A robot arm's base needs a separate foot that stays on the pedestal while the arm is lifted on and off. Datum: the arm's axis and the pedestal's top; angles from one common line.

- Pedestal: four M8 cap screws from above on Ø150, first at 58°; two 6 mm pins, 5 mm high, at radius 70, at 22.5° and 202.5°.
- Base: flat sole, Ø176 outside, sealing land Ø166 to Ø176; register bore Ø118 H8, 2.5 deep. It covers the M8 heads.
- Base screws: four M10 on Ø144, first at 45°, reaching 11 mm below the sole.
- Base's clocking slot: for a 6 mm pin at radius 75, 121°, standing 5 mm proud.
- Peak load 200 N m, tilting or twisting; splashed water.
- Within Ø200 and 2 kg.
- 500 a year.

Four M10 threads take the tilting load, 2 × 200 / (4 × 0.072) = 1.4 kN each. In C45 they can be cut straight into the plate, with no inserts. A 12 mm plate holds their 11 mm and sinks the M8 heads in pockets 8.4 deep. The 3.6 mm left under those heads is backed by the pedestal.

The plate is round, so I turn it from a sawn slice, Ø180. A spigot of Ø117.9, 2 mm high, centres the base, and a reamed hole takes the clocking pin. Inside the spigot a Ø104 recess leaves a 4 mm floor and saves about 0.7 kg; the plate ends at 1.8 kg.

An O-ring groove 2.7 wide and 1.5 deep runs at Ø170, under the sole's land and outside all the screws. Underneath, one pedestal pin gets a round hole and the other a radial slot, so a small error in their spacing doesn't jam the plate. Paint protects it.

The model, in build123d:

```python
"""Foot plate."""

import math
from collections import namedtuple
from build123d import *

PITCH = {2.5: 0.45, 3: 0.5, 4: 0.7, 6: 1, 8: 0.5, 10: 1.5}  # thread pitches; the one for M8 is a fine thread's, and isn't used here
CLEAR = {2.5: 2.9, 3: 3.4, 4: 4.5, 6: 6.6, 8: 9, 10: 11}
COUNTERBORE = {2.5: 5.4, 3: 6.2, 4: 8, 8: 14, 10: 18}
LEAD = 0.5  # lead-in chamfer
SLOT_TRAVEL = 0.4
PILOT = 2  # height of the spigot that centres the base
FOOT_D, FOOT_T, FOOT_SPIGOT_D, FOOT_RECESS_D, FOOT_FLOOR = 180, 12, 118, 104, 4
BASE_D = 176
BOLT = (10, 20)
BOLT_PCD = 144
MOUNT_BOLT, MOUNT_PCD, MOUNT_ANGLE, MOUNT_SEAT = 8, 150, 58, 3.6  # four cap screws hold the plate down from above, on any table; the base's sole covers their heads
FOOT_DOWEL, FOOT_DOWEL_AT, FOOT_DOWEL_OUT = (6, 12), (75, 121), 5  # radius and angle
FOOT_SEAL, FOOT_GROOVE = (168, 2), (2.7, 1.5)  # O-ring under the base's skirt; its groove's width and depth
FLOOR_PIN, FLOOR_PIN_R, FLOOR_PIN_ANGLE = 6, 70, 22.5
UP = (Align.CENTER, Align.CENTER, Align.MIN)
DOWN = (Align.CENTER, Align.CENTER, Align.MAX)
Holes = namedtuple("Holes", "kind at z way d depth through", defaults=[False])  # drill, flat, tap, ream or slot, from level z along way (1 or -1)


def polar(r, angle):
    return r * math.cos(math.radians(angle)), r * math.sin(math.radians(angle))


def circle_of(pcd, count, first=None):
    """A bolt circle; it starts half a pitch from +x unless told otherwise."""
    return [polar(pcd / 2, (180 / count if first is None else first) + k * 360 / count) for k in range(count)]


def chamfered(outline):
    """Corners (diameter, z) or (diameter, z, chamfer) of a turned outline, as points (radius, z)."""
    corners, points = [Vector(c[0] / 2, c[1]) for c in outline], []
    for k, corner in enumerate(corners):
        sides = (corners[k - 1], corners[(k + 1) % len(corners)])
        points += [corner + (side - corner).normalized() * outline[k][2] for side in sides] if len(outline[k]) > 2 else [corner]
    return [(p.X, p.Y) for p in points]


def turned(outline, mode=Mode.ADD, frame=Location()):
    """Revolves an outline about the frame's z."""
    with BuildSketch(Plane.XZ) as section:
        with BuildLine():
            Polyline(chamfered(outline), close=True)
        make_face()
    return revolve(frame * section.sketch, axis=frame.z_axis, mode=mode)


def slot_ends(slot):
    (x, y), share = slot.at[0], SLOT_TRAVEL / 2 / math.hypot(*slot.at[0])
    return [(x * f, y * f) for f in (1 - share, 1 + share)]


def drilled(holes, frame=Location()):
    """Cuts holes. A blind thread's tap drill goes two pitches further."""
    for h in holes:
        if h.kind == "slot":
            with BuildSketch(Plane.XY.offset(h.z)) as slot:
                SlotCenterPoint(h.at[0], slot_ends(h)[0], h.d)
            extrude(frame * slot.sketch, amount=h.way * h.depth, mode=Mode.SUBTRACT)
            continue
        with Locations([frame * Pos(x, y, h.z) for x, y in h.at]):
            Cylinder(h.d / 2, h.depth, align=UP if h.way > 0 else DOWN, mode=Mode.SUBTRACT)
            if h.kind == "tap" and not h.through:
                Cylinder((h.d - PITCH[h.d]) / 2, h.depth + 2 * PITCH[h.d], align=UP if h.way > 0 else DOWN, mode=Mode.SUBTRACT)
            if h.kind == "ream" and not h.through:
                Cylinder(h.d / 2 - 0.1, h.depth + 0.6, align=UP if h.way > 0 else DOWN, mode=Mode.SUBTRACT)


def foot_outline():
    spigot = FOOT_SPIGOT_D - 0.1
    return [(0, 0), (FOOT_D, 0, 1), (FOOT_D, FOOT_T - 4), (BASE_D + 1, FOOT_T), (spigot, FOOT_T), (spigot, FOOT_T + PILOT, LEAD), (FOOT_RECESS_D, FOOT_T + PILOT, LEAD), (FOOT_RECESS_D, FOOT_FLOOR), (0, FOOT_FLOOR)]


def foot_holes():
    """For the base's bolts and dowel, and for the bench's bolts and locating pin"""
    mounts = circle_of(MOUNT_PCD, 4, MOUNT_ANGLE)
    return [Holes("tap", circle_of(BOLT_PCD, 4), FOOT_T, -1, BOLT[0], FOOT_T, True), Holes("ream", [polar(*FOOT_DOWEL_AT)], FOOT_T, -1, FOOT_DOWEL[0], FOOT_DOWEL[1] - FOOT_DOWEL_OUT),
            Holes("flat", mounts, FOOT_T, -1, COUNTERBORE[MOUNT_BOLT], FOOT_T - MOUNT_SEAT), Holes("drill", mounts, MOUNT_SEAT, -1, CLEAR[MOUNT_BOLT], MOUNT_SEAT, True),
            Holes("ream", [polar(FLOOR_PIN_R, FLOOR_PIN_ANGLE)], 0, 1, FLOOR_PIN, FLOOR_PIN)]


middle, (wide, deep) = sum(FOOT_SEAL), FOOT_GROOVE
with BuildPart() as plate:
    turned(foot_outline())
    turned([(middle - wide, FOOT_T - deep), (middle + wide, FOOT_T - deep), (middle + wide, FOOT_T), (middle - wide, FOOT_T)], Mode.SUBTRACT)
    drilled(foot_holes())
    with BuildSketch():  # the slot for the second locating pin
        with Locations(polar(-FLOOR_PIN_R, FLOOR_PIN_ANGLE)):
            SlotCenterToCenter(2, FLOOR_PIN, rotation=FLOOR_PIN_ANGLE)
    extrude(amount=FLOOR_PIN, mode=Mode.SUBTRACT)

result = plate.part
```
